An air-cooled condenser stands between a chiller's base and the shelf above. Each end of its fin pack needs a support that also guides the air. Positions are in mm from the middle of the pack's end, y to the rear and z up.
- Ten copper tubes pass through at y = 0, 27 mm apart, from z = −121.5 to 121.5. They slide in at 8 mm and are then expanded to 8.2 mm.
- Base and shelf lie at z = ±152. Their screw holes are at y = −11 and 9, 11 mm outboard of the pack's end.
- A fan shroud is screwed on at y = 27, z = ±110.
- Warm exhaust must not creep forward to the inlet. The front wall's flange lies at y = −24; behind it, upstands of base and shelf take up y = −24 to −22 beyond z = ±134.
- Condenser and fan weigh about 3 kg, centred near y = 45.
- One design for both ends: 3,000 a year.

One flat plate with two folded feet does all three jobs: it holds the tubes, carries the fan's shroud and closes off the air. It is laser-cut and folded from 1 mm galvanised sheet, which needs no paint.

The tube holes are 8.2 mm, so the tubes slide in freely and fill them once expanded. The plate is 304 mm high over its feet and fills the space between base and shelf. The feet turn outward, away from the fins, and each has two 2.7 mm pilot holes for tapping screws. They are 34 mm long and end about 29 mm in front of the centre of mass, so the screws at the shelf keep it from tilting.

A tongue runs forward to 0.5 mm from the wall's flange and keeps the exhaust from the inlet. It is 264 mm high and passes between the upstands with 2 mm to spare at each end. Above and below it, the plate's flat height of 300 mm runs forward to y = −21.5, 0.5 mm from the upstands. The feet start only at y = −18, to clear the upstands' bends; if the plate started there too, exhaust would creep forward through a gap of about 4 x 18 mm at each corner. The hole pattern is symmetrical about mid-height, so the same piece fits both ends.

The model, in OpenSCAD:

```openscad
// Cheek. The condenser's end plate, with a foot at each end.
// It is drawn lying flat, from the middle of the pack's end: x is to the rear, y up and z outboard.

$fn = 96;
eps = 0.01;

DEPTH = 500;
FLOOR = 50;
SPLIT = 356;
// panels; base, shelf and rear panel; flange height. Bends have an inside radius of one thickness
SKIN = 1;
PLATE = 2;
RIM = 20;
RECESS = 15;
FRONT = -DEPTH / 2;
SEAT = FRONT + RECESS;  // front face of the front wall's flange
DECK = FLOOR + PLATE;
PANEL_GAP = 0.5;
PILOT = 2.7;
CLEAR = 4;
EXPANDED_TUBE = 8.2;
LEVEL_PITCH = 27;
HAIRPINS = 5;
CORE_Y = -210;
CORE_Z = (DECK + SPLIT) / 2;
CORE_HALF = 95;
CHEEK_FRONT = -228;
CHEEK_FOOT = 34;
FAN_Y = -168;
TUBE_HOLES = [for (k = [0 : 2 * HAIRPINS - 1]) [0, (k + 0.5 - HAIRPINS) * LEVEL_PITCH, 0]];
CHEEK_SCREWS = [for (x = [-106, 106], y = [-221, -201]) [x, y]];
SHROUD_SCREW_Y = -183;
SHROUD_SCREW_V = [-110, 110];

half = CORE_Z - DECK - SKIN / 2;
front = CHEEK_FRONT - CORE_Y;  // of the feet
edge = SEAT + SKIN + PLATE + PANEL_GAP - CORE_Y;  // of the plate, just behind the upstands of base and shelf

// Holes through the sheet that lies at each point.
module holes(d, points, turn = [0, 0, 0]) {
    for (p = points)
        translate(p) rotate(turn) cylinder(d = d, h = 10, center = true);
}

// A trough's outline, with its two bottom corners rounded.
module trough(w, bottom, top, r) {
    hull() {
        for (side = [-1, 1])
            translate([side * (w - r), bottom + r]) circle(r);
        translate([-w, bottom + r]) square([2 * w, top - bottom - r]);
    }
}

// The section of the sheet, with both ends folded up.
module folded(t = SKIN) {
    difference() {
        trough(half + t / 2, 0, RIM - t, 2 * t);
        trough(half - t / 2, t, RIM - t + eps, t);
    }
}

// A flat sheet on the ground, from x onwards, centred across.
module sheet(x, length, width) {
    translate([x, -width / 2, 0]) cube([length, width, SKIN]);
}

module cheek() {
    difference() {
        union() {
            translate([front, 0, 0])
                rotate([90, 0, 90]) linear_extrude(CHEEK_FOOT) folded();
            sheet(edge, FAN_Y - CORE_Y - edge, 2 * half - 3 * SKIN);
            // a tongue up to the wall's flange keeps the fan's exhaust from the inlet
            sheet(SEAT + SKIN + PANEL_GAP - CORE_Y, RIM, SPLIT - FLOOR - 2 * RIM - 2);
        }
        holes(EXPANDED_TUBE, TUBE_HOLES);
        holes(CLEAR, [for (v = SHROUD_SCREW_V) [SHROUD_SCREW_Y - CORE_Y, v, 0]]);
        holes(PILOT,
              [for (s = CHEEK_SCREWS) [s[1] - CORE_Y, sign(s[0]) * half, abs(s[0]) - CORE_HALF]],
              [90, 0, 0]);
    }
}

cheek();
```
